- Fixed axle for two gears that turn at different speeds in a small servo. It also lines up the lid with the case.
- Datum: lower end of the bottom bush, z up.
- Bottom bush: bore 1.98 mm, z 0 to 1.5. The pin must stay fast in it.
- Gears: bores 2.00 mm, between z 1.5 and 9.6, at up to 5,380 and 352 rpm.
- Top bush, in the lid: bore 2.00 mm, z 9.6 to 11.6, with a 0.3 mm countersink. It must slide on and off by hand; solid metal above it.
- At stall the upper gear pushes sideways with 155 N at z 5.9 and 65 N at z 8.6, both the same way.
- Greased. 1,500 a year.

One plain diameter does all three jobs. At 1.99 mm the pin is 0.01 mm tight in the bottom bush and 0.01 mm free in the gears and the lid's bush. With no steps it can be ground centreless, which holds that size along the whole length.

As a beam on the two bushes it sees about 83 N x 4.5 mm = 374 N mm at stall, or 480 MPa. Hardened 100Cr6 takes that, and it gives the gears a hard surface to run on. The pin is turned, hardened right through, then ground.

It is 11.4 mm long and ends 0.2 mm below the top of the upper bush, so it never holds the lid off its joint. Both ends have a 0.3 mm chamfer: one starts the press, the other finds the lid's bush, and the pin goes in either way up.

The model, in CadQuery:

```python
"""Centre pin."""

import cadquery as cq

EDGE = 0.2
PIN_PLAY = 0.01
LEAD_IN = 0.3
DECK_Z = 13.8
ROOF_Z = 22.1
CENTRE_PIN_D = 2
DECK_BUSH_L = 1.5
LID_BUSH_L = 2
BUSH_PROUD = 0.1
DECK_BUSH_Z, LID_BUSH_Z = DECK_Z + BUSH_PROUD - DECK_BUSH_L, ROOF_Z - BUSH_PROUD
CENTRE_PIN_L = LID_BUSH_Z + LID_BUSH_L - DECK_BUSH_Z - EDGE
d = CENTRE_PIN_D
length = CENTRE_PIN_L

result = (
    cq.Workplane("XY")
    .circle((d - PIN_PLAY) / 2)
    .extrude(length)
    .edges("%CIRCLE")
    .chamfer(LEAD_IN)
)
```
